- Job: joins the two side beams of a 5 t floor cart near one end, and carries a bar support above and the casters below.
- Datum: middle of its length, at the deck's underside; x across the cart.
- Side beams: inner faces at x = ±500, 150 mm deep from the datum, welded to this part.
- Deck: lies on top, with a 100 mm wide bar support along the beam.
- Caster pedestals: 100 mm square, from below, centred at x = ±440; up to 31 kN upward each.
- Drive unit bearers: 100 mm square, against the inboard side at x = ±250, tops flush.
- Junction box: on the outboard side, two M5 screws at x = ±110, 75 mm below the datum.
- Load from above: up to 24.5 kN at the middle.
- Indoors, dusty, painted after welding. 40 a year.

The load at mid-span sets the bending: 24.5 kN x 1.0 m / 4 = 6.1 kNm. A rectangular hollow section of 100 x 150 x 6 in S355 has a modulus of 109 cm³ at its vent hole, so it sees 56 MPa and sags about 0.3 mm. That leaves ample reserve for the pedestals' push, which enters only 60 mm from the side beams.

The 150 mm depth meets the side beams over their full height. The 100 mm width lies right under the bar support and seats the square pedestals without overhang.

It is sawn square to 1,000 mm from stock tube and needs only three holes. The 6 mm wall holds the junction box's M5 threads directly, with over seven turns of 0.8 mm pitch. Welding shuts both ends, so a 7 mm hole in the middle of the underside lets the hot air out.

CAD program (build123d, mm):

```python
"""End cross beam. The origin is the middle of the tube, 75 mm below the datum at the deck's underside; z is up and -y outboard."""

from build123d import *

WIDTH = 1200
DECK_Z = 665
DECK_T = 10
FRAME_TOP = DECK_Z - DECK_T
BEAM_W = 100
BEAM_H = 150
CROSS_WALL = 6
BEAM_Z = FRAME_TOP - BEAM_H
VENT_D = 7  # lets a closed tube breathe while it is welded
JUNCTION_Z = 580
JUNCTION_SCREWS = 220
UP = (0, 0, 1)
DOWN = (0, 0, -1)
FORE = (0, -1, 0)
CUT = Mode.SUBTRACT


def facing(normal, points):
    """Places whose z looks along the normal."""
    return [Plane(origin=p, z_dir=normal).location for p in points]


def level(z, points, normal=UP):
    return facing(normal, [(x, y, z) for x, y in points])


def holes(d, depth, places):
    with Locations(*places):
        Cylinder(d / 2, depth, align=(Align.CENTER, Align.CENTER, Align.MAX), mode=CUT)


def tube_radius(wall):
    return 1.5 * wall


def tube(plane, w, h, wall, length):
    """A length of hollow section, about its middle."""
    with BuildSketch(plane) as section:
        RectangleRounded(w, h, tube_radius(wall))
        RectangleRounded(w - 2 * wall, h - 2 * wall, tube_radius(wall) - wall, mode=CUT)
    extrude(section.sketch, length / 2, both=True)


def make_cross_beam():
    with BuildPart() as beam:
        tube(Plane.YZ, BEAM_W, BEAM_H, CROSS_WALL, WIDTH - 2 * BEAM_W)
        holes(VENT_D, CROSS_WALL, level(-BEAM_H / 2, [(0, 0)], DOWN))
    return beam.part


with BuildPart() as beam:
    add(make_cross_beam())
    holes(5, CROSS_WALL, facing(FORE, [(s * JUNCTION_SCREWS / 2, -BEAM_W / 2, JUNCTION_Z - BEAM_Z - BEAM_H / 2) for s in (-1, 1)]))

result = beam.part
```
